This pin carries a rocking lever in the crossbar of a hand vise.

- Crossbar: 12 mm wide, with a 4.55 mm slot in the middle and a reamed 3.5 H6 hole through both cheeks.
- Lever: 4.5 mm thick steel, in the slot, with an eye ground to 3.46 H6.
- Motion: 9.5 degrees back and forth, greased, many times a day.
- Load: up to 1,420 N across the pin, shared by the two cheeks.
- The lever must not cock sideways, since the jaw at its end has to line up with its partner.
- The pin must not work its way out. Fingers hold the crossbar over its ends.
- It goes in from one side at a bench press.
- Two in each vise, 2,000 a year.

The pin can be fixed in the cheeks or in the lever. Fixed in the lever, it turns in both cheeks and bears over 11 mm of width; a lever turning on a fixed pin would have only its own 4.5 mm to keep it upright. So one ground diameter of 3.48 mm does both jobs: 0.02 mm tight in the eye, which keeps the pin in, and 0.02 mm free in the cheeks.

Strength is no problem. In double shear, 1,420 N over 2 x 9.5 mm² is 75 MPa. Wear and fit matter more, so the pin is turned from 420 stainless, hardened through and ground centreless.

Each end tapers to 3.1 mm over 0.5 mm, so the pin finds the eye after the first cheek has guided it. Shallow domes stand 0.3 mm out of the crossbar on both sides. They are smooth under the fingers, and they show when the pin is pressed in centrally. Both ends are alike, so it can go in either way round.

CAD program (CadQuery, mm):

```python
"""Pivot pin."""

import cadquery as cq

BLOCK_W = 12
PIVOT_D = 3.5
PIVOT_DOME_D, PIVOT_DOME_H, PIVOT_LEAD_L = 3.1, 0.3, 0.5
PIVOT_PLAY = 0.02  # it turns with the lever in both cheeks, a long bearing that keeps the jaws in line
PIVOT_PIN_D = PIVOT_D - PIVOT_PLAY

end = BLOCK_W / 2 + PIVOT_DOME_H
dome_r = ((PIVOT_DOME_D / 2) ** 2 + PIVOT_DOME_H**2) / (2 * PIVOT_DOME_H)

result = (
    cq.Workplane("XZ")
    .moveTo(0, end)
    .radiusArc((PIVOT_DOME_D / 2, BLOCK_W / 2), dome_r)
    .lineTo(PIVOT_PIN_D / 2, BLOCK_W / 2 - PIVOT_LEAD_L)
    .lineTo(PIVOT_PIN_D / 2, -BLOCK_W / 2 + PIVOT_LEAD_L)
    .lineTo(PIVOT_DOME_D / 2, -BLOCK_W / 2)
    .radiusArc((0, -end), dome_r)
    .close()
    .revolve(360, (0, 0, 0), (0, 1, 0))
)
```
